Gear segment that tilts a 600 kg welding table. Angles are about the tilt axis, measured from the rear.

- Pinion: 19 teeth, module 4, 20°, shift +0.5, 44 mm wide, at 424 mm centres and −33.75°.
- The table tilts from −2° to 133°, which carries the meshing point from −31.75° to −166.75° on this part.
- It mounts on a steel plate with a milled edge of 366 mm radius, 11 mm thick at the seat. The plate has seven 11 mm holes at radius 346, from −11.5° in steps of −26°, and room for two dowels.
- Tooth force: 7.2 kN, or 13.5 kN stalled.
- Clearance: fixed parts lie 23 mm outward of the seat and 27 mm inward.
- Slow, greased, open to dust. 40 a year.

At 424 mm centres, module 4 and the pinion's shift give 192 teeth on the full circle. Only 135° is used, so I keep half a ring, 96 teeth, which overruns the mesh at both ends.

The teeth are 40 mm wide. With a form factor near 0.47, full load bends them to 7,200 / (40 × 4 × 0.47) = 96 MPa, about 180 stalled. Quenched and tempered 42CrMo4 takes that as supplied, so the rim isn't hardened after hobbing and half a ring keeps its shape.

A rebate of 366.03 mm radius sits over the plate's edge and centres the teeth. The web beside it is 19 mm thick and tapped M10 right through. So the rim stands 19 mm outward of the seat and 21 inward, 4 and 6 mm short of its neighbours. Two 10 mm dowel holes are reamed together with the plate.

The part in CadQuery (millimetres):

```python
"""Toothed rim, with the table level: x to the rear, y up, z inward along the tilt axis. z = 0 is its outward face; the seat is at z = 19."""

import math
import cadquery as cq


def sin(angle):
    return math.sin(math.radians(angle))


def cos(angle):
    return math.cos(math.radians(angle))


def tan(angle):
    return math.tan(math.radians(angle))


def polar(radius, angle):
    return (radius * cos(angle), radius * sin(angle))


TILT_M = 4
SECTOR_Z = 192
TILT_BACKLASH = 0.25


class RIM:
    w = 40
    flange = 19
    inner = 328
    tip = TILT_M * (SECTOR_Z + 2) / 2
    first = -97.5 * 360 / SECTOR_Z
    last = -1.5 * 360 / SECTOR_Z
    circle = 346
    screws = 7
    first_screw = -11.5
    screw_pitch = 26


RIM_SCREWS = [polar(RIM.circle, RIM.first_screw - RIM.screw_pitch * k) for k in range(RIM.screws)]
RIM_DOWELS = [polar(RIM.circle, RIM.first_screw - k * RIM.screw_pitch) for k in (0.5, RIM.screws - 1.5)]  # reamed through rim and plate together
DOWEL_D = 10


class SECTOR:
    r = 366  # its round edge is the rim's pilot


RIM_REBATE = SECTOR.r + 0.03


def tooth_gaps(module, teeth, backlash, width, which=None, shift=0):
    """The gaps of a 20 degree involute gear that has a tooth on +x, with the root that the hob's corner leaves."""
    pitch, space, corner = module * teeth / 2, (math.pi / 2 - 2 * shift * tan(20)) * module + backlash, 0.2 * module
    base, root, tip, deep = pitch * cos(20), pitch - (1.25 - shift) * module, pitch + (1.1 + shift) * module, (1.25 - shift) * module - corner
    land = space / 2 - deep * tan(20) - corner / cos(20)

    def involute(r):
        a = math.acos(min(1, base / r))
        return math.degrees(math.tan(a) - a)

    def rolled(a):
        x, y = pitch - deep - corner * cos(a), deep * tan(a) + corner * sin(a)
        return polar(math.hypot(x, y), math.degrees(math.atan2(y, x) + (land - deep * tan(a)) / pitch))

    foot = [rolled(a) for a in (0, 25, 45, 58, 66, 70)]
    start = math.hypot(*foot[-1])
    radii = [start + (tip - start) * (k / 4) ** 1.5 for k in range(1, 5)]
    flank = [foot[-1], *[polar(r, math.degrees(space / 2 / pitch) + involute(r) - involute(pitch)) for r in radii]]
    low_foot = [(x, -y) for x, y in reversed(foot)]
    low_flank = [(x, -y) for x, y in reversed(flank)]
    gap = (
        cq.Workplane("XY")
        .moveTo(*foot[0])
        .spline(foot[1:], includeCurrent=True)
        .spline(flank[1:], includeCurrent=True)
        .lineTo(tip + module, 0)
        .lineTo(*low_flank[0])
        .spline(low_flank[1:], includeCurrent=True)
        .spline(low_foot[1:], includeCurrent=True)
        .threePointArc((root, 0), foot[0])
        .close()
        .extrude(width)
    )
    return cq.Workplane("XY").newObject(
        [gap.rotate((0, 0, 0), (0, 0, 1), 360 * (k + 0.5) / teeth).val() for k in which or range(teeth)]
    )


pitch = 360 / SECTOR_Z
span = (
    cq.Workplane("XY")
    .polyline([(0, 0), *[polar(2 * RIM.tip, a) for a in (RIM.first, -135, -90, -45, RIM.last)]])
    .close()
    .extrude(RIM.w)
)
gaps = tooth_gaps(TILT_M, SECTOR_Z, TILT_BACKLASH, RIM.w, range(math.floor(RIM.first / pitch), math.ceil(RIM.last / pitch)))
# the rebate, which centres it on the sector plate
rebate = cq.Workplane("XY").workplane(offset=RIM.flange).circle(RIM_REBATE).extrude(RIM.w)

rim = (
    cq.Workplane("XY")
    .circle(RIM.tip)
    .circle(RIM.inner)
    .pushPoints(RIM_SCREWS)
    .circle(10 / 2)
    .pushPoints(RIM_DOWELS)
    .circle(DOWEL_D / 2)
    .extrude(RIM.w)
    .intersect(span)
    .cut(gaps)
    .cut(rebate)
)

result = rim
```
